The hub couples a gear sector, a thumb link and two fingers on one pivot in a prosthetic hand. It swings through 51 degrees, and mass matters.

Heights start at the middle finger's inner face; angles are about the pivot.
- Pivot bush: 8 mm, pressed in.
- Cross pin: 5 mm, at radius 14 mm and 68 degrees. It drives both fingers, with up to 590 N on either.
- Link: 3 mm thick, centred at 6.3 mm, on the cross pin. Its eye has a 4 mm radius, it leaves toward the thumb, at −43 degrees with the hand open and +6 with it shut, and it takes 490 N.
- Steel sector: from −88 to +2 degrees, with a 6.5 mm radius round the pivot. Its web lies from 2.5 to 9.95 mm; beyond radius 10.5 its toothed rim reaches 12.5 mm. It is pressed on the bush too, brings 15 N m and may be drilled. Its teeth lean 25 degrees at radius 14.3, so they also push it along the pivot with 490 N.
- Frame walls: −0.2 and 12.8 mm.

The forces lie at different heights and must not tilt the sector. 500 a year.

To keep the sector square I hold it on both sides. The hub is a 12.5 mm block of 7075-T6 with a 7.5 mm fork, whose two 2.5 mm cheeks straddle the web with 0.05 mm of play. The outer cheek ends 10 mm from the pivot, inside the toothed rim. The teeth's thrust tilts the sector with 490 × 14.3 = 7000 N mm. The bush takes that to the pivot's shaft. The cheeks sit on the same bush, so they stay square with the sector and needn't carry this moment.

Two 3 mm dowels at radius 7, at −60 and −19 degrees, carry the torque: 15,000 / 14 = 1070 N each, halved between the cheeks. They are 12 mm long and start flush with the inner cheek's face, so they fill only 2 mm of the outer one: 535 / (3 × 2) = 89 MPa on its holes, and about 71 MPa on the inner ones. They are pressed into 2.98 mm holes in both cheeks.

The fork stops 6.7 mm above the pivot, just clear of the sector's round. Above it the block stays solid round the cross pin, apart from a 3.2 mm slot for the link, 0.4 mm deeper than its eye needs. At 500 a year it is milled: profile, reamed holes, then the two forks.

CAD program (build123d, mm):

```python
"""Finger hub. The middle finger's inner face, where the heights above start, is at z = 2.7."""

import math
from collections import namedtuple
from build123d import *

LEAD_IN = 0.3
PRESS = 0.02
PITCH = {2: 0.4, 2.5: 0.45, 3: 0.5, 4: 0.7, 12: 0.75}
Holes = namedtuple("Holes", "kind d places mouth floor plane", defaults=[Plane.XY])


def polar(radius, angle, about=(0, 0)):
    return (about[0] + radius * math.cos(math.radians(angle)), about[1] + radius * math.sin(math.radians(angle)))


CRANK = 14
CRANK_ANGLE = 68
CRANK_PIN = polar(CRANK, CRANK_ANGLE)
RECESS_D = 24.4
HUB_W = 2.7
SECTOR_W = 5.2
HUB_TOP_W = 15.2
LINK_W = 9
LINK_SLOT = 3.2
SECTOR_DOWELS = [polar(7, a) for a in (-60, -19)]
HUB_OUTLINE = [(0, 0, 6.5), *[(*p, 3) for p in SECTOR_DOWELS], (*CRANK_PIN, 4.4)]
HUB_STEP, HUB_SLOT_WAY, HUB_SLOT_FLOOR = 6.7, 58, 9.4
HUB_CHEEK_W = 12.7
HUB_HOLES = [Holes("ream", 8, [(0, 0)], HUB_TOP_W, HUB_W), Holes("ream", 5, [CRANK_PIN], HUB_TOP_W, HUB_W), Holes("ream", 3 - PRESS, SECTOR_DOWELS, HUB_TOP_W, HUB_W)]


def outline(circles):
    """A face bounded by the circles, anticlockwise, and by the tangents between them."""
    tangents = []
    for (ax, ay, ar), (bx, by, br) in zip(circles, circles[1:] + circles[:1]):
        out = math.degrees(math.atan2(by - ay, bx - ax) - math.acos((ar - br) / math.dist((ax, ay), (bx, by))))
        tangents.append((Vector(polar(ar, out, (ax, ay))), Vector(polar(br, out, (bx, by)))))
    with BuildSketch(mode=Mode.PRIVATE) as sketch:
        with BuildLine():
            for (_, _, radius), (before, start), (end, after) in zip(circles, tangents[-1:] + tangents, tangents):
                if radius:
                    TangentArc(start, end, tangent=start - before)
                Line(end, after)
        make_face()
    return sketch.sketch


def pilot(holes):
    """Diameter of the drill that goes before a tap or reamer, and how much deeper it goes."""
    return (holes.d - PITCH[holes.d], 3 * PITCH[holes.d]) if holes.kind == "tap" else (round(holes.d - (0.1 if holes.d < 3.5 else 0.2), 1), 0.8)


def sink(table):
    """Cuts a table of holes into the piece that is being built; seats get a lead-in."""
    for holes in table:
        depth, way = abs(holes.floor - holes.mouth), math.copysign(1, holes.mouth - holes.floor)
        mouths = [Plane(holes.plane.from_local_coords((*p, holes.mouth)), z_dir=holes.plane.z_dir * way) for p in holes.places]
        with Locations(*mouths):
            if holes.kind == "sink":
                Cone(0, holes.d / 2, depth, align=(Align.CENTER, Align.CENTER, Align.MAX), mode=Mode.SUBTRACT)
                continue
            Cylinder(holes.d / 2, depth, align=(Align.CENTER, Align.CENTER, Align.MAX), mode=Mode.SUBTRACT)
            if holes.kind in ("tap", "ream"):
                d, deeper = pilot(holes)
                Cylinder(d / 2, depth + deeper, align=(Align.CENTER, Align.CENTER, Align.MAX), mode=Mode.SUBTRACT)
            if lead_in(holes):
                Cone(holes.d / 2, holes.d / 2 + LEAD_IN, LEAD_IN, align=(Align.CENTER, Align.CENTER, Align.MAX), mode=Mode.SUBTRACT)


def lead_in(holes):
    return holes.kind in ("ream", "fine") and holes.d > 2.9 or holes.kind == "bore" and 6 <= holes.d < RECESS_D


def plate(circles, start, end):
    return extrude(outline(circles).moved(Pos(0, 0, start)), amount=end - start, dir=(0, 0, 1), mode=Mode.PRIVATE)


with BuildPart() as part:
    add(plate(HUB_OUTLINE, HUB_W, HUB_TOP_W))
    with Locations((0, HUB_STEP, SECTOR_W)):  # fork for the sector
        Box(40, 30, HUB_CHEEK_W - SECTOR_W, align=(Align.CENTER, Align.MAX, Align.MIN), mode=Mode.SUBTRACT)
    with Locations(Location((*polar(HUB_SLOT_FLOOR, HUB_SLOT_WAY), LINK_W), HUB_SLOT_WAY)):  # fork for the link
        Box(20, 40, LINK_SLOT, align=(Align.MIN, Align.CENTER, Align.CENTER), mode=Mode.SUBTRACT)
    sink(HUB_HOLES)

result = part.part
```
